On top of a lamp's elbow is an opening for wiring, and it needs a lid that comes off again for rewiring with a common hand tool. The hub round the opening is brass, 18 mm across with a 0.2 mm chamfer. Measured down from its top face, the hole is tapped M13.5 x 0.5 for 4.3 mm. The room below carries the cord, and from 4 mm down the arm's bore opens into it, so nothing may reach that far. No load but the tool's. The lid is seen from above and should look like part of the hub, in bright brass. 20,000 a year.

A lid that is seen, and opened perhaps once in its life, can be a plain screwed plug. It is turned from free-cutting brass like the hub, then tumbled, polished and lacquered, with the thread masked.

The plug is 3.5 mm long, which keeps it 0.5 mm above the arm's bore and the cord. Behind the M13.5 x 0.5 thread a 1.3 mm relief lets the head come down flat on the hub.

The head is a disc 0.8 mm thick and 17.6 mm across, which matches the hub's face inside its chamfer, and its own edge is broken by 0.2 mm. A slot 8 mm long, 1.5 mm wide and 1.2 mm deep takes a flat screwdriver. It is deeper than the head is thick, but the plug is solid beneath, so 3.1 mm of metal remains. The slot stops short of the rim, which leaves the outline round.

The model, in CadQuery:

```python
"""Hub cap."""

import cadquery as cq

HUB_D = 18
EDGE = 0.2
CAVITY_D = 13
CAP_T, CAP_PITCH, CAP_L, CAP_RELIEF, SLOT_L, SLOT_W, SLOT_H = 0.8, 0.5, 3.5, 1.3, 8, 1.5, 1.2
HUB_CAP_D = CAVITY_D + CAP_PITCH


def threaded_end(diameter, pitch, length, relief):
    """Outline of a thread from its chamfered tip at z = -length, through its relief, to the shoulder at z = 0."""
    r, root = diameter / 2, diameter / 2 - round(0.65 * pitch, 1)
    return [(root, -length), (r, r - root - length), (r, -relief), (root, -relief), (root, 0)]


CAP_END = (CAP_PITCH, CAP_L, CAP_RELIEF)
CAP_RIM = [(HUB_D / 2 - EDGE, 0), (HUB_D / 2 - EDGE, CAP_T - EDGE), (HUB_D / 2 - 2 * EDGE, CAP_T)]

cap = (
    cq.Workplane("XZ")
    .polyline([(0, -CAP_L), *threaded_end(HUB_CAP_D, *CAP_END), *CAP_RIM, (0, CAP_T)])
    .close()
    .revolve(360, (0, 0), (0, 1))
)
slot = cq.Workplane("XY", origin=(0, 0, CAP_T)).slot2D(SLOT_L, SLOT_W).extrude(-SLOT_H)

result = cap.cut(slot)
```
